A throwing head hangs on one side of its support, and this shaft is its only pivot. From the face of the head's 8 mm plate, toward the support: the plate has a 12 mm centring hole and four M5 screws at radius 16.5; a gear sector with a 22 mm bore, 5 mm thick, must lie between 8 and 13.3 mm and turn a little on the shaft; two bearings of 17 mm bore, 10 wide, begin at 21.5 and 62.5 mm, with a spacer between their inner rings, and have to be clamped from the far end. Each shot pushes across the shaft like 400 N, 49 mm in front of the plate's face; the head tilts through 40°, outdoors; 3,000 a year.

The overhang sizes the shaft. At the middle of the first bearing the moment is 400 × 75.5 mm = 30 N m, and on 17 mm that makes 63 MPa. The load comes back with every shot, so I use C45 and not a soft free-cutting steel. Bare C45 rusts outdoors, so the finished shaft is blackened and oiled, which leaves its fits as they are. The black layer alone hardly stops rust, so the shaft has to be wiped with oil again whenever it has got wet.

I turn it in one piece, with bearing journal, collar and flange in one set-up so that they run true to each other. The flange is 44 mm across and 8 thick, tapped for the four screws, and a 12 mm pilot centres it in the plate. The collar is 22 mm, less 0.03 so that the sector can turn on it. A groove of 1.3 mm takes a circlip that leaves the sector 0.3 mm of float.

The collar's end is the shoulder for the first bearing. The shaft stops 0.5 mm short of the second one's outer face, so that an M8 screw and washer in its end clamp the inner rings and not the shaft.

The model, in build123d:

```python
"""Tilt shaft. Its axis is z; the plate's face, from which the brief measures, lies at z = 49, and the support toward +z."""

import math
from build123d import *

SECTOR_T = 5
YOKE_T = 5
PILOT, SLIP = 12, 0.03  # the plate's centring hole; pilot and collar are this much under their holes
TILT_BEARING = (17, 35, 10, 22.8)  # 6003
CHEEK_X = (70, 117)
HOUSING_SPIGOT = (39, 4.5)
HOUSING_L = CHEEK_X[1] - CHEEK_X[0] - YOKE_T
SHAFT_FLANGE_D, SHAFT_FLANGE_T, SHAFT_COLLAR_D, SHAFT_SCREW_R, SHAFT_THREAD = 44, 8, 22, 16.5, 14
CIRCLIP, CIRCLIP_GROOVE, SECTOR_FLOAT = (1.2, 2.8, 4.2), (21, 1.3), 0.3  # DIN 471 for 22: thickness, back, lug; the groove's diameter and width
HEAD_X = 41
HEAD_T = 8
PITCH = {3: 0.5, 4: 0.7, 5: 0.8, 6: 1, 8: 1.25}
ON_FLOOR = (Align.CENTER, Align.CENTER, Align.MIN)


def tan(degrees):
    return math.tan(math.radians(degrees))


def polar(radius, degrees):
    return radius * math.cos(math.radians(degrees)), radius * math.sin(math.radians(degrees))


def square(radius):
    """Four places on a pitch circle."""
    return [polar(radius, 45 + 90 * k) for k in range(4)]


def revolved(points, rounds=()):
    """A round piece from its half section (r, z); rounds: (radius, numbers of the corners to round)."""
    with BuildPart() as body:
        with BuildSketch(Plane.XZ) as section:
            Polygon(*points, align=None)
            for radius, corners in rounds:
                fillet([v for v in section.vertices() if any(math.dist((v.X, v.Y), points[k]) < 1e-6 for k in corners)], radius)
        revolve(axis=Axis.Z)
    return body.part


def chamfered(outline):
    points = []
    for before, (r, z, *size), after in zip(outline[:1] + outline, outline, outline[1:] + outline[-1:]):
        for other in (before, after) if size else ():
            share = size[0] / math.dist((r, z), other[:2])
            points.append((r + (other[0] - r) * share, z + (other[1] - z) * share))
        points += [] if size else [(r, z)]
    return points


def blind(d, depth, face, way, pitch):
    """A tapped hole from an end face: the thread, then the drill's run-out and point."""
    core = (d - pitch) / 2
    return [(0, face + way * (depth + 3 * pitch + core * tan(20))), (core, face + way * (depth + 3 * pitch)), (core, face + way * depth), (d / 2, face + way * depth), (d / 2, face)]


def tapped(places, d, depth):
    """Blind tapped holes, as solids; each place's z points out of the work."""
    hole = revolved(blind(d, depth, 0, -1, PITCH[d]) + [(0, 0)])
    return [place * hole for place in places]


PILOT_R = (PILOT - SLIP) / 2
HOUSING_Z = (-HOUSING_SPIGOT[1], HOUSING_L + HOUSING_SPIGOT[1])
HEAD_BACK, HOUSING_X, SHAFT_R = HEAD_X + HEAD_T, CHEEK_X[0] + YOKE_T, TILT_BEARING[0] / 2 - 0.005
SECTOR_X, SHAFT_SEAT, COLLAR_R = HEAD_BACK + SHAFT_FLANGE_T, HOUSING_X + HOUSING_Z[0], (SHAFT_COLLAR_D - SLIP) / 2
SHAFT_END, CIRCLIP_SEAT = HOUSING_X + HOUSING_Z[1] - 0.5, SECTOR_X + SECTOR_T + SECTOR_FLOAT + CIRCLIP[0]
SHAFT = [(0, HEAD_X + 0.3), (PILOT_R, HEAD_X + 0.3, 0.5), (PILOT_R, HEAD_BACK), (SHAFT_FLANGE_D / 2, HEAD_BACK, 0.5), (SHAFT_FLANGE_D / 2, SECTOR_X, 0.5), (COLLAR_R, SECTOR_X), (COLLAR_R, SHAFT_SEAT, 0.5), (SHAFT_R, SHAFT_SEAT), (SHAFT_R, SHAFT_END, 1), (0, SHAFT_END)]


def ring(bore, outside, high, z=0):
    return revolved([(bore / 2, z), (outside / 2, z), (outside / 2, z + high), (bore / 2, z + high)])


with BuildPart() as shaft:
    add(revolved(chamfered(SHAFT)))
    add(tapped([Pos(0, 0, SHAFT_END)], 8, SHAFT_THREAD), mode=Mode.SUBTRACT)
    add(ring(CIRCLIP_GROOVE[0], SHAFT_FLANGE_D, CIRCLIP_GROOVE[1], CIRCLIP_SEAT - CIRCLIP_GROOVE[1]), mode=Mode.SUBTRACT)
    with Locations(*square(SHAFT_SCREW_R)):
        Cylinder(2.5, SHAFT_END, align=ON_FLOOR, mode=Mode.SUBTRACT)

result = shaft.part
```
